This is the round body of a muffler for a 23 kW V-twin gas engine, lying level across a generator; 20,000 are built a year. From its middle as datum, end caps with skirts of 155 mm inside diameter go 4 mm over its ends at 213 mm each way, and cupped baffles are pressed in at 80 mm each way. Two 34.9 mm exhaust pipes enter from the engine's side at 178 mm each way, rising at 44 degrees toward the axis and leaning 9 degrees toward the middle, while an outlet tube of the same size leaves level at the middle of the far side; round each of the three a patch of 1.21 sheet lies on the shell and is welded to it and to the pipe; a support plate is joined to the engine's side from 25 mm above the axis to 51 below, a heat shield lies 83 mm below the axis, and the wall sees hot, wet exhaust gas inside and damp outdoor air outside.

Hot gas with condensate on one side and damp air on the other would rust plain steel, so the shell is 304 stainless. It starts as a flat blank 1.21 thick, in which all three holes are pierced before it is rolled; that is simpler than cutting slanted holes in a finished tube.

- **Diameter 155, length 426:** these suit the caps and leave 5.5 to the heat shield.
- **Seam:** one edge is joggled by a sheet's thickness and laps the other by 10, for a seam weld. The joggle lies outside, so nothing stands into the bore in the baffles' way.
- **Ends:** for the last 8 the lap stops and the edges only butt. The caps' skirts, 4 deep, so find a plain round. The relief beside the lap runs only 0.2 past it, enough for the edges to close and little to fill. As drawn the shell leaks here: at each end of the lap a slot 0.2 wide and 7 long stays open, 205 to 205.2 from the middle, where no skirt covers it, and the butted edges stand 0.2 apart too. Before baffles and caps are fitted, both slots and butts are TIG-welded shut with filler, on round the lap's end to the seam weld, and dressed flush where the skirts sit and in the bore, so that the baffles still pass.
- **Place of the seam:** on top, 40 to 53 degrees from the vertical toward the engine. There it misses the pipes, the outlet and the support plate.
- **Holes:** 36 round, pierced square through the flat blank where each pipe's line crosses it. Holes of 35.1, 0.1 clear of the pipe all round, would be too small: rolling closes them to about 34.5 across at the bore, 0.4 less than the pipe. Those of 36 close to about 35.4, which lets all three pipes through; the patches cover the gap, at most 0.6, for welding. The program draws the holes as pierced, 36 across right through the sheet.

The part in FreeCAD (millimetres):

```python
"""Muffler shell."""

import FreeCAD as App
import Part
from FreeCAD import Vector
from math import cos, degrees, radians, sin, tan

GAUGE_18 = 1.21
AXIS_Z = 245
BANK_ANGLE = 45
PORT_Y = -16
PORT_Z = 247
MUFFLER_X, MUFFLER_Z, MUFFLER_D, MUFFLER_L, MUFFLER_T = -285, 497, 155, 426, GAUGE_18
PIPE_D = 34.9
PIPE_HOLE = 36  # round in the flat blank; rolling closes it to about 35.4 at the bore
PIPE_KNEE = -192
PIPE_Y = (PORT_Z - PORT_Y) * sin(radians(BANK_ANGLE))
PIPE_Z = AXIS_Z + (PORT_Z + PORT_Y) * cos(radians(BANK_ANGLE))
SEAM_ANGLE, SEAM_LAP, SEAM_END, SEAM_GAP = 40, (7, 17), 8, 0.2
X, Y = Vector(1, 0, 0), Vector(0, 1, 0)
SIDES = (-1, 1)


def polar(radius, angle, centre=Vector(0, 0, 0)):
    """A point in the XZ plane through the centre."""
    return centre + Vector(radius * cos(radians(angle)), 0, radius * sin(radians(angle)))


def rounded(corners, radii):
    """A closed wire through the corners, each rounded by its radius."""
    turns = []
    for i, (c, r) in enumerate(zip(corners, radii)):
        if not r:
            turns.append((c, None, c))
            continue
        u = (corners[i - 1] - c).normalize()
        v = (corners[(i + 1) % len(corners)] - c).normalize()
        half = u.getAngle(v) / 2
        middle = c + (u + v).normalize() * (r / sin(half) - r)
        turns.append((c + u * (r / tan(half)), middle, c + v * (r / tan(half))))
    edges = []
    for i, (start, middle, end) in enumerate(turns):
        if middle is not None:
            edges.append(Part.Arc(start, middle, end).toShape())
        onward = turns[(i + 1) % len(turns)][0]
        if (onward - end).Length > 1e-6:
            edges.append(Part.makeLine(end, onward))
    return Part.Wire(edges)


def bent(points, t, r):
    """The section of a bent sheet: one face follows the points, the metal lies t to their left, bends have r inside."""
    far, near_radii, far_radii = [], [], []
    last = len(points) - 1
    for i, p in enumerate(points):
        before = p - points[i - 1] if i > 0 else points[1] - p
        after = points[i + 1] - p if i < last else before
        m, n = before.cross(Y).normalize(), after.cross(Y).normalize()
        far.append(p + (m + n) * (t / (1 + m.dot(n))))
        if i in (0, last):
            near_r, far_r = 0, 0
        elif m.dot(after) * t > 0:
            near_r, far_r = r + abs(t), r
        else:
            near_r, far_r = r, r + abs(t)
        near_radii.append(near_r)
        far_radii.append(far_r)
    return Part.Face(rounded(points + far[::-1], near_radii + far_radii[::-1]))


def muffler_wrap():
    """The rolled sheet: its end is joggled over its start, except where the caps' rims fold over."""
    r, t, half = MUFFLER_D / 2, MUFFLER_T, MUFFLER_L / 2
    lean = degrees(sum(SEAM_LAP) / 2 / r)

    section = Part.Face(Part.makePolygon([
        Vector(0, -half, r - t),
        Vector(0, -half, r),
        Vector(0, half, r),
        Vector(0, half, r - t),
        Vector(0, -half, r - t),
    ]))
    wrap = section.revolve(Vector(0, 0, 0), -Y, 360 - degrees(SEAM_GAP / r))

    y0 = SEAM_END - half
    # Clears the lap's ends by no more than the butt's gap; both are welded shut
    wrap = wrap.cut(Part.makeBox(SEAM_LAP[0], 2 * SEAM_GAP - 2 * y0, 6, Vector(0, y0 - SEAM_GAP, r - 5)))

    crest = polar(r + t + 0.05, 90 - lean, Vector(0, y0, 0))
    joggle = bent([Vector(0, y0, r), Vector(2, y0, r), polar(-6, -lean, crest), polar(5, -lean, crest)], -t, 1.5)
    wrap = wrap.fuse(joggle.extrude(Y * (-2 * y0))).removeSplitter()
    return wrap.rotated(Vector(0, 0, 0), Y, SEAM_ANGLE)


# As pierced: square to the sheet, centred where each pipe's line crosses it
hole_r = PIPE_HOLE / 2
middle = (MUFFLER_D - MUFFLER_T) / 2
holes = []
for side in SIDES:
    y = side * PIPE_Y
    knee = Vector(PIPE_KNEE - MUFFLER_X, y, PIPE_Z - MUFFLER_Z)
    out = Vector(knee.x, 0, knee.z)
    inward = side * 20 * (1 - middle / out.Length)  # the pipe leans 20 toward the middle on its way to the axis
    holes.append(Part.makeCylinder(hole_r, 90, Vector(0, y - inward, 0), out))
holes.append(Part.makeCylinder(hole_r, MUFFLER_D, Vector(0, 0, 0), -X))

result = muffler_wrap().cut(holes)
Part.show(result)
```
